Water collects behind the side plate of a pool robot and must run out when the robot is lifted from the pool, while leaves and stones stay out. The plate, moulded in ASA, has a notch low down for this part.

- Notch: top edge 28 mm long, flanks leaning outward by 38° going down, open at the bottom. All heights are below that top edge.
- Plate: flat inner face; its floor's upper side lies at 8.7 mm or lower, its underside at about 12 mm. The notch cuts through this floor too, over its whole depth. The track runs beneath; stretched over its wheels, it has the inner side of its band, between the teeth, at 15.9 to 16.7 mm.
- The part goes in from behind and must not stand out past the plate's inner face.
- Room behind: 10 mm.
- No screws may show.
- Load: a push with a finger.
- 40,000 a year.

A flat plate, 2 mm thick, closes the notch from behind. Where the plate has an inner face to bear on, it overlaps the notch's edge by 3 mm all along the top and flanks, and that border is cemented. ABS bonds to ASA with the same solvent, so no screw is needed.

The border stops 8.5 mm below the notch's top edge, just above the plate's floor. From there down only a tongue, 0.6 mm smaller than the notch, runs on to 11.5 mm and fills the opening almost level with the underside.

Four upright slots, 3 mm wide and 7.5 mm long at 8 mm pitch, let the water out through 82 mm² and hold back anything thicker than 3 mm. Water also drops onto the track through the cut floor behind the tongue. That way in stays open: between tongue and track the gap is 4.4 to 5.2 mm high, so stones up to about 5.2 mm thick can still get in there, and the part as drawn misses the brief. It must get a shelf, 2 mm thick, that runs back from the tongue's lower edge and closes the cut over the floor's whole depth. The shelf's upper side then lies level with the slots' lower ends, so the water still runs out. It lies where the floor was cut away, so it takes none of the room behind, and with a slight taper it leaves the same mould. All walls stand straight in one direction, so a plain two-plate mould without slides makes it.

CAD program (build123d, mm):

```python
"""Side vent. x runs along the plate and y up; the notch's top edge, from which the brief measures down, lies at y = 24."""

import math
from build123d import *

VENT_Z = (12.5, 24)
VENT_HALF = 14
VENT_SLANT = 38
VENT_SLOTS, VENT_PITCH, VENT_T = 4, 8, 2


def vent_corners(grow, low=VENT_Z[0]):
    """The notch's outline (x, y) about its middle, moved out by grow, down to the height low."""
    top = VENT_Z[1] + grow
    half = lambda z: VENT_HALF + grow / math.cos(math.radians(VENT_SLANT)) + (VENT_Z[1] - z) * math.tan(math.radians(VENT_SLANT))
    return [(half(low), low), (half(top), top), (-half(top), top), (-half(low), low)]


# It drains the room behind the side plate, and is cemented behind that plate's notch by its face, z = 0
with BuildPart() as vent:
    with BuildSketch():
        Polygon(*vent_corners(3, VENT_Z[0] + 3), align=None)
        Polygon(*vent_corners(-0.6), align=None)
        with Locations((0, sum(VENT_Z) / 2)), GridLocations(VENT_PITCH, 0, VENT_SLOTS, 1):
            SlotOverall(7.5, 3, rotation=90, mode=Mode.SUBTRACT)
    extrude(amount=-VENT_T)

result = vent.part
```
